Hold a flat, round plastic tank of disinfectant down in a robot's head, and give the lid above it something to stand on.

Everything is measured from the tank's axis and its flat top, which spans radius 24 to 113 round a filler neck. The tank's side is at radius 142. Three posts with M4 threads end level with the flat top, at radius 150 and 0, 120 and 240°. The lid's three supports stand at radius 52 on the same bearings, on M4 studs.

Nine liquid outlets rise from the tank's sloping shoulder at radius 126.6, at 20° and every 40° after. They must line up with holes in the lid, but the round tank could turn. A level probe comes up at radius 56, 40°, through a grommet 17 in diameter.

Pulling out the filler plug lifts the tank with up to 40 N. Peroxide vapour is always present. 300 a year.

Peroxide vapour rules out plated steel and brass, so the clamp is 304 stainless, 2 mm thick. Posts and tank top are level, so it can be flat but for two small tabs, and needs only laser cutting and two bends.

A ring from radius 40 to 72 lies on the tank, well clear of the neck. It has 4 mm holes at radius 52 for the lid's pressed-in studs. These must be hardened stainless studs made for stainless sheet: ordinary ones are no harder than the clamp and would not grip. Three arms, 18 mm wide, run out to 4.5 mm holes at radius 150, midway between outlets.

With 40 N on the plug each arm takes 13 N. The neck pulls the soft plastic top up against the ring, so the arm bends from its root at 72 to its post at 150: 13.3 × 78/12 = 86 MPa, under half of the 205 at which 304 yields. The roots have 6 mm fillets.

A 17.4 mm hole fits the probe's grommet with 0.2 mm all round. The clamp is fixed by its posts, so this hole holds the tank at one point, without another feature on the tank. Alone it does not line the outlets up: the filler neck has 1.3 mm all round in the lid, so the tank could still swing about the grommet and put the outlet at 220°, opposite the probe, out by 1.3 × 183/56 = 4 mm.

Two tabs, 16 mm wide, therefore reach in from the ring and stand up beside the neck at 130 and 310°, the two ways in which a swing would carry it. The neck's foot is rounded to 4 mm, and a flat edge would ride up on it, so the tabs are bent to 2 mm inside, which is 4 mm outside, and end 12 mm above the tank's top. Their faces are 24.2 mm from the axis, 0.3 mm from the neck. With the grommet's 0.2 mm as well, the outlet at 220° is at most 0.3 + 127 × 0.5/56 = 1.4 mm out. The lid has 0.25 mm all round its screws at radius 52, which can add 0.25 × 127/52 = 0.6 mm. At 2 mm the outlet's wick tube, which is loose in the lid until it is home, still finds it. If the plug's 40 N lifts the neck against the tabs alone, each bends with 20 × 12/10.7 = 22 MPa.

CAD program (FreeCAD, mm):

```python
"""Tank clamp."""

import math

import FreeCAD as App
import Part
from FreeCAD import Vector

CLEAR = {3: 3.4, 4: 4.5, 5: 5.5, 6: 6.6, 8: 9}  # ISO 273 medium
WINDOWS = (0, 120, 240)
LID_SCREW_R = 52
CLAMP_T = 2
CLAMP_R = (40, 72)
CLAMP_ARM = (150, 18)
TANK_HOLE = 14
PROBE_AT = (56, 40)
NECK_TAB = (24.2, 16, 12)  # distance of its face from the axis, width, height


def sin(degrees):
    return math.sin(math.radians(degrees))


def cos(degrees):
    return math.cos(math.radians(degrees))


def polar(radius, bearing):
    return radius * sin(bearing), -radius * cos(bearing)


def circles(points, d):
    """Cutters for round holes through the plate."""
    return [Part.makeCylinder(d / 2, CLAMP_T + 2, Vector(x, y, -1)) for x, y in points]


def lid_screws():
    return [polar(LID_SCREW_R, a) for a in WINDOWS]


def clamp_posts():
    return [polar(CLAMP_ARM[0], a) for a in WINDOWS]


def clamp_arm():
    """An arm from the axis along -y, with a round end."""
    length, r = CLAMP_ARM[0], CLAMP_ARM[1] / 2
    sides = Part.makePolygon([Vector(-r, -length, 0), Vector(-r, 0, 0), Vector(r, 0, 0), Vector(r, -length, 0)])
    end = Part.Arc(Vector(r, -length, 0), Vector(0, -length - r, 0), Vector(-r, -length, 0)).toShape()
    return Part.Face(Part.Wire(sides.Edges + [end])).extrude(Vector(0, 0, CLAMP_T))


def tab_section():
    """A tab from the ring's inner edge, bent up beside the filler neck; x is the distance from the axis and z the height."""
    (face, _, high), root, t = NECK_TAB, CLAMP_R[0] + 1, CLAMP_T
    bend = face + 2 * t, 2 * t  # centre of both bend radii

    def arc(start, radius, end):
        middle = Vector(bend[0] - radius * cos(45), 0, bend[1] - radius * sin(45))
        return Part.Arc(start, middle, end).toShape()

    outer = Vector(face, 0, 2 * t), Vector(bend[0], 0, 0)
    inner = Vector(bend[0], 0, t), Vector(face + t, 0, 2 * t)
    foot = Part.makePolygon([outer[1], Vector(root, 0, 0), Vector(root, 0, t), inner[0]])
    upright = Part.makePolygon([inner[1], Vector(face + t, 0, high), Vector(face, 0, high), outer[0]])
    edges = [arc(outer[0], 2 * t, outer[1])] + foot.Edges + [arc(inner[0], t, inner[1])] + upright.Edges
    return Part.Face(Part.Wire(edges))


clamp = Part.makeCylinder(CLAMP_R[1], CLAMP_T)
arms = [clamp_arm().rotated(Vector(0, 0, 0), Vector(0, 0, 1), a) for a in WINDOWS]
clamp = clamp.multiFuse(arms).removeSplitter()

# upright edges where the arms leave the ring
corners = [
    e for e in clamp.Edges
    if len(e.Vertexes) == 2
    and e.BoundBox.ZLength > CLAMP_T / 2
    and abs(math.hypot(e.CenterOfMass.x, e.CenterOfMass.y) - CLAMP_R[1]) < 0.01
    and abs(e.CenterOfMass.y) > 1
]
clamp = clamp.makeFillet(6, corners)

holes = [Part.makeCylinder(CLAMP_R[0], CLAMP_T + 2, Vector(0, 0, -1))]
holes += circles(clamp_posts(), CLEAR[4])
holes += circles(lid_screws(), 4)
holes += circles([polar(*PROBE_AT)], TANK_HOLE + 3.4)  # takes the probe's grommet, and so holds the tank at one point
clamp = clamp.cut(holes)

tabs = []
for side in (-1, 1):  # the tabs keep the tank from swinging about the grommet
    tab = tab_section().extrude(Vector(0, NECK_TAB[1], 0))
    tab.translate(Vector(0, -NECK_TAB[1] / 2, 0))
    tab.rotate(Vector(0, 0, 0), Vector(0, 0, 1), PROBE_AT[1] + side * 90 - 90)
    tabs.append(tab)
clamp = clamp.multiFuse(tabs).removeSplitter()

result = clamp
Part.show(result)
```
